Crates stand on one side of this wall, batteries and electronics on the other: it closes the front of a cart's cabinet. Datum: the middle of its lower edge, seen from inside; x right, y up, in mm.

- It fits between two side walls 455.6 apart and stands on the deck. The cabinet's floor and, with its top at y 279.8, a flat rim 14 wide and 1.9 thick are welded to its inside.
- The lid's top is at y 284; its rear edge ends 0.8 short of the wall.
- Two lift-off hinges, 10 across and 40 long, stand on the top edge, centred at x -130 and 130. The lid's half is the left half of each; it swings past the edge, and slides 14 left to come off.
- Four M6 studs at x ±203, y 108 and 254, carry 2 kg of electrical gear.
- A tube hoop and sill, welded to its outside, take the push of the crates. The hoop's legs stand at x ±214.
- Spray reaches it. 300 a year.

Since the hoop and sill take the crates, this wall closes the cabinet, carries the lid's hinges and 2 kg of gear, and steadies the hoop's legs, which are welded to it 14 mm from the side walls. A flat sheet of 1.21 mm DC01 is enough, laser-cut and welded in, 455.6 mm wide. It needs no folds, because the side walls and floor stiffen three of its edges, and the rim stiffens the top one, under the hinges.

It rises to 284 mm, level with the lid's top, so it covers the lid's rear edge and crates can't catch under it. The upper corners have a 1 mm radius.

Two notches, 40 mm long and 2 mm deep, run left from each hinge's middle. Half of each notch clears the barrel that turns with the lid; the other 20 mm lets it slide the 14 mm off its pin. The gear's studs are welded on, so the sheet has no holes to let spray through. Its edges are brushed to a 0.3 mm break before it is powder coated with the cabinet.

The model, in build123d:

```python
"""Load wall."""

from build123d import *

THIN = 1.21
BREAK = 0.3  # cut edges of sheet pieces too large to tumble are brushed off at the bench, before any coat
CAB_W = 458
CAB_H = 284
INNER_W = CAB_W - 2 * THIN
HINGE_L = 40
HINGE_NOTCH = 2
HINGE_Y = 130


def outline(*corners):
    """A polygon through corners (x, y), or (x, y, radius) where it is rounded."""
    with BuildSketch() as shape:
        with BuildLine():
            Polyline(*[c[:2] for c in corners], close=True)
        make_face()
        for x, y, radius in (c for c in corners if len(c) > 2):
            fillet(shape.vertices().sort_by_distance((x, y, 0))[0], radius)
    return shape.sketch


def cut_edges(sheet, t):
    """Where the cut faces of a sheet piece, t thick, meet its two skins."""
    across = lambda edge: edge.geom_type == GeomType.LINE and abs(edge.length - t) < 0.001
    cuts = [face for face in sheet.faces() if any(map(across, face.edges()))]
    return [edge for face in cuts for edge in face.edges() if not across(edge)]


def hinge_notches(places):
    """Room for the hinges' halves that turn past an edge, which runs along x."""
    with BuildSketch() as notches:
        with Locations(*places):
            RectangleRounded(HINGE_L, 2 * HINGE_NOTCH, 1)
    return notches.sketch


def load_wall_flat():
    with BuildSketch() as wall:
        add(outline((-INNER_W / 2, 0), (INNER_W / 2, 0), (INNER_W / 2, CAB_H, 1), (-INNER_W / 2, CAB_H, 1)))
        add(hinge_notches([(side * HINGE_Y - HINGE_L / 2, CAB_H) for side in (-1, 1)]), mode=Mode.SUBTRACT)
    return wall.sketch


with BuildPart() as wall:
    extrude(load_wall_flat(), amount=THIN, dir=(0, 0, 1))
    chamfer(cut_edges(wall, THIN), BREAK)

result = wall.part
```
